- A carriage runs along a bed at up to 80 m/min. Near each end of travel an inductive sensor on it must see a target, and go on seeing it until the carriage meets its buffers.
- The signal must come 80 mm before the buffers; at its peak force the drive brakes to a creep within about 62 mm.
- Heights above the bed beam's top: rail seats 20 mm, sensor face 57 mm, carriage underside 65 mm.
- The sensor is 12 mm in diameter, with a range of 4 mm on steel. It should pass 2 mm over the target.
- The target stands on the beam's flat top. No force acts on it.
- Metal dust and oil.
- 400 a year.

A plain steel block is enough, since the sensor needs only a steel face at the right height. It is sawn from S235 flat bar and welded to the beam.

- Height 55 mm: the sensor face at 57 mm less the 2 mm gap.
- Length 120 mm: it starts 80 mm before the buffer position and runs 40 mm past it, so the signal can't drop out while the buffer is squeezed.
- Width 20 mm: it covers the 12 mm sensor with 4 mm a side.

A 2 mm gap would not survive welding distortion. The top is therefore milled on the welded and stress-relieved bed, in one set-up with the rail seats that set the sensor's own height. The 55 mm is the height after that cut: the block is sawn from 60 x 20 bar and welded on 60 mm high, which leaves 5 mm to mill.

The part in build123d (millimetres):

```python
"""Limit flag, as milled on the bed."""

from build123d import *

def both(half, middle=0):
    return (middle - half, middle + half)


BLOCK_H = 45
SENSOR_GAP = 2
SENSOR_FREE = 8  # IEC 60947-5-2: a non-flush sensor stands twice its range out of the steel round it
PAD_T = 20
Y_FLAG = (120, 20, PAD_T + BLOCK_H - SENSOR_FREE - SENSOR_GAP)


def block(xs, ys, zs, mode=Mode.ADD):
    """A box between two values on each axis."""
    with Locations((min(xs), min(ys), min(zs))):
        Box(*(abs(b - a) for a, b in (xs, ys, zs)), align=Align.MIN, mode=mode)


with BuildPart() as flag:
    block(both(Y_FLAG[0] / 2), both(Y_FLAG[1] / 2), (0, Y_FLAG[2]))

result = flag.part
```
